Running on a stainless 3/8-8 Acme screw (9.525 mm across, 3.175 mm lead), this nut drives a lift arm with 250 N at 190 rpm and 420 N at a crawl, without oil or grease, in a clean room. Once a minute it goes 38 mm down and back, at 10 mm/s. The arm is an aluminium plate 6.35 mm thick whose nose ends 11.5 mm from the screw axis; its top face comes up against a deck, so nothing may stand above it, and there is 17.9 mm of room below it. At that end of the travel the screw's thread stops 5.4 mm below the arm's top face. An M2.5 lock screw comes in through the nose, halfway up the plate, and bears on the nut to keep it from unscrewing. The nut wears and must be replaceable: 300 a year, plus spares.

Dry running on stainless steel points to acetal, turned from bar and threaded inside and out in one chucking so that both threads share an axis.

A collar 19 mm across and 12.7 long hangs below the arm. Above it an M16 × 1 spigot, 6.2 mm long, screws into the plate and stays 0.15 mm below its top. A relief behind the thread lets the collar seat.

Even at the deck end nearly four turns engage. Each gives about 33 mm², so 250 N makes 2.0 N/mm² and 420 N 3.4, low for acetal's strength. Dry rubbing is the harder limit: at 190 rpm the thread slides at 0.082 m/s, and 2.0 × 0.082 = 0.16 N/mm² · m/s is more than the 0.1 or so that plain acetal stands continuously. The nut runs only 7.6 s in each minute, which brings the mean down to 0.02; it must not be cycled under load without pauses.

The bore is 7 mm and the thread's outside 9.8, clear of the screw at root and crest. The flanks have 0.15 mm of axial play; a steady load keeps it taken up.

Two 2 mm holes in the lower face take a pin spanner, since flats would cost collar diameter.

The model, in build123d:

```python
"""Lead nut. The screw's axis is z, upward; z = 0 is the arm's lower face, where the collar seats."""

import math
from typing import NamedTuple
from build123d import *

Z = (0, 0, 1)
PITCH = {2: 0.4, 2.5: 0.45, 3: 0.5, 3.5: 0.6, 4: 0.7, 5: 0.8, 8: 1.25, 16: 1}
DECK_Z = 113.7
LEAD = 3.175
FLANK = 29
SHAFT_TURN = -19
NUT_D, NUT_L, NUT_SPIGOT, NUT_SPIGOT_L, NUT_RELIEF = 19, 12.7, 16, 6.2, (14.5, 1.5)
NUT_BORE, NUT_MAJOR, NUT_GROOVE, NUT_MOUTH = 7, 9.8, 1.25, 10.2
NUT_PINS, SPANNER_PIN = 7.2, 2  # a pin spanner turns the nut home in the arm, and the lock screw's tip bears on its spigot
LIFT_UP = 0.7
ARM_T = 6.35
ARM_Z = DECK_Z - LIFT_UP - ARM_T
NUT_PHASE = (DECK_Z - ARM_Z + LEAD / 2 - LEAD * SHAFT_TURN / 360) % LEAD


class Drilled(NamedTuple):
    """A round hole. kind: "drill", "flat" (flat-bottomed), "ream" or "tap". sink: a countersink's diameter. seat: a counterbore's diameter and depth."""
    at: tuple
    along: tuple
    d: float
    depth: float
    kind: str = "drill"
    blind: bool = False
    sink: float = 0
    seat: tuple = ()

    @property
    def pilot(self):
        if self.kind == "ream":
            return round(self.d - (0.2 if self.d < 13 else 0.5), 1)
        return round(self.d - PITCH[self.d], 2 if self.d < 3 else 1) if self.kind == "tap" else self.d

    @property
    def pilot_depth(self):
        return self.depth + {"tap": 2 * PITCH.get(self.d, 0), "ream": 1}.get(self.kind, 0) * self.blind


NUT_HOLES = [Drilled((x, 0, -NUT_L), Z, SPANNER_PIN, 4, blind=True) for x in (-NUT_PINS, NUT_PINS)]
ON_PLANE = (Align.CENTER, Align.CENTER, Align.MIN)
CUT = Mode.SUBTRACT


def outline(*corners, mode=Mode.ADD):
    """A polygon in the open sketch."""
    area = sum(a[0] * b[1] - a[1] * b[0] for a, b in zip(corners, corners[1:] + corners[:1]))
    Polygon(*corners[::1 if area > 0 else -1], align=None, mode=mode)


def half_section(*corners):
    """The (radius, z) section of a turned piece."""
    with BuildSketch(Plane.XZ) as section:
        outline(*corners)
    return section.sketch


def drill(holes):
    """Cuts a table of holes into the open part."""
    for hole in holes:
        mouth = Plane(hole.at, z_dir=hole.along)
        with Locations(mouth):
            Cylinder(hole.d / 2, hole.depth, align=ON_PLANE, mode=CUT)
            if hole.seat:
                Cylinder(hole.seat[0] / 2, hole.seat[1], align=ON_PLANE, mode=CUT)
            if hole.blind and hole.kind != "flat":
                Cylinder(hole.pilot / 2, hole.pilot_depth, align=ON_PLANE, mode=CUT)
                with Locations((0, 0, hole.pilot_depth)):
                    Cone(hole.pilot / 2, 0, 0.3 * hole.pilot, align=ON_PLANE, mode=CUT)
            if hole.sink:
                with Locations((0, 0, hole.seat[1] if hole.seat else 0)):
                    Cone(hole.sink / 2, hole.d / 2 - 0.1, (hole.sink - hole.d) / 2 + 0.1, align=ON_PLANE, mode=CUT)


def acme_turn(floor_r, mouth_r, floor_w):
    """One right-handed turn of an Acme groove, which starts on +x at z = 0."""
    mouth_w = floor_w + 2 * abs(mouth_r - floor_r) * math.tan(math.radians(FLANK / 2))
    with BuildPart(mode=Mode.PRIVATE) as groove:
        with BuildLine():
            Helix(LEAD, LEAD, floor_r)
        with BuildSketch(Plane.XZ):
            outline((floor_r, -floor_w / 2), (mouth_r, -mouth_w / 2), (mouth_r, mouth_w / 2), (floor_r, floor_w / 2))
        sweep(is_frenet=True)
    return groove.part


r, spigot, bore, relief = NUT_D / 2, NUT_SPIGOT / 2, NUT_BORE / 2, NUT_RELIEF[0] / 2
turn, mouth = acme_turn(NUT_MAJOR / 2, bore - 0.2, NUT_GROOVE), NUT_MOUTH / 2
with BuildPart() as nut:
    revolve(half_section((bore, mouth - bore - NUT_L), (mouth, -NUT_L), (r - 0.5, -NUT_L), (r, 0.5 - NUT_L), (r, 0), (relief, 0), (relief, NUT_RELIEF[1]), (spigot, NUT_RELIEF[1]),
                         (spigot, NUT_SPIGOT_L - 0.6), (spigot - 0.6, NUT_SPIGOT_L), (mouth, NUT_SPIGOT_L), (bore, NUT_SPIGOT_L + bore - mouth)), Axis.Z)
    for k in range(-6, 3):
        with Locations((0, 0, NUT_PHASE + k * LEAD)):
            add(turn, mode=CUT)
    drill(NUT_HOLES)

result = nut.part
```
